Splashes and dust must not enter a servo motor between its rear housing and the removable cover, which close to a gap of 0.8 mm with this part between them. From the shaft axis, the cover is a disc 79 mm across with an ear 50 mm wide, cornered at 5 mm and reaching 45 mm up, and its face opens into a hollow bulge 37 mm wide from 8 to 39.5 mm up; the housing has a well 58.9 mm across and a window 39 mm wide from 22.2 to 39 mm up, four M3 screws pass on a 69 mm circle at 45°, and a locating rim 58.2 mm across on the cover must go through. The joint gets hot and oily and is opened for service; 5,000 are needed a year.

FKM stands both heat and oil. Sheet 1 mm thick is squeezed by a fifth in the 0.8 mm gap, enough to take up small unevenness in the two faces. The shape is flat, so a steel-rule die cuts it in one stroke.

The outside follows the cover. Inside, one opening joins the well and the window: a 59.5 mm circle, which clears the locating rim by 0.65 mm all round, and a panel 39 mm wide up to 39.5 mm. The well and the window overlap in the housing's face, so there is nothing between them to seal.

The land is 9.75 mm wide round the disc, which leaves about 3 mm on each side of the 3.4 mm screw holes. Round the ear it is 5.5 mm.

The model, in FreeCAD:

```python
"""Cover gasket."""

import math
import FreeCAD as App
import Part
from FreeCAD import Vector

GASKET_T = 1
M3_CLEAR = 3.4
WINDOW_W = 39
WINDOW_R = 3
COVER_D = 79
COVER_CIRCLE = 69
COVER_GASKET_BORE = 59.5
COVER_EAR_W, COVER_EAR_TOP, COVER_EAR_R = 50, 45, 5
BULGE_TOP = 39.5


def polar(radius, degrees):
    return radius * math.cos(math.radians(degrees)), radius * math.sin(math.radians(degrees))


def on_circle(diameter, angles):
    return [polar(diameter / 2, angle) for angle in angles]


DIAGONALS = (45, 135, 225, 315)


def arc(start, middle, end):
    return Part.Arc(start, middle, end).toShape()


def upright_panel(width, foot, top, radius):
    """The sides and rounded top of a panel over the axis, from y = foot to y = top."""
    x = width / 2
    dx, dy = polar(radius, 45)
    cx, cy = x - radius, top - radius
    return [
        Part.makeLine(Vector(x, foot, 0), Vector(x, cy, 0)),
        arc(Vector(x, cy, 0), Vector(cx + dx, cy + dy, 0), Vector(cx, top, 0)),
        Part.makeLine(Vector(cx, top, 0), Vector(-cx, top, 0)),
        arc(Vector(-cx, top, 0), Vector(-cx - dx, cy + dy, 0), Vector(-x, cy, 0)),
        Part.makeLine(Vector(-x, cy, 0), Vector(-x, foot, 0)),
    ]


def cover_outline():
    """A disc, with an ear over the housing's window."""
    r = COVER_D / 2
    x = COVER_EAR_W / 2

    # Fillets between the disc and the sides of the ear
    cx = x + COVER_EAR_R
    cy = math.sqrt((r + COVER_EAR_R) ** 2 - cx ** 2)
    angle = math.degrees(math.atan2(cy, cx))
    tx, ty = polar(r, angle)
    dx, dy = polar(COVER_EAR_R, 180 + angle / 2)

    edges = [
        arc(Vector(-tx, ty, 0), Vector(0, -r, 0), Vector(tx, ty, 0)),
        arc(Vector(tx, ty, 0), Vector(cx + dx, cy + dy, 0), Vector(x, cy, 0)),
    ]
    edges += upright_panel(COVER_EAR_W, cy, COVER_EAR_TOP, COVER_EAR_R)
    edges.append(arc(Vector(-x, cy, 0), Vector(-cx - dx, cy + dy, 0), Vector(-tx, ty, 0)))
    return Part.Face(Part.Wire(edges))


def cover_gasket_opening():
    r = COVER_GASKET_BORE / 2
    x = WINDOW_W / 2
    y = math.sqrt(r ** 2 - x ** 2)
    edges = [arc(Vector(-x, y, 0), Vector(0, -r, 0), Vector(x, y, 0))]
    edges += upright_panel(WINDOW_W, y, BULGE_TOP, WINDOW_R)
    return Part.Face(Part.Wire(edges))


gasket = cover_outline().extrude(Vector(0, 0, GASKET_T))
gasket = gasket.cut(cover_gasket_opening().extrude(Vector(0, 0, GASKET_T)))
for x, y in on_circle(COVER_CIRCLE, DIAGONALS):
    gasket = gasket.cut(Part.makeCylinder(M3_CLEAR / 2, GASKET_T, Vector(x, y, 0)))

result = gasket
Part.show(result)
```
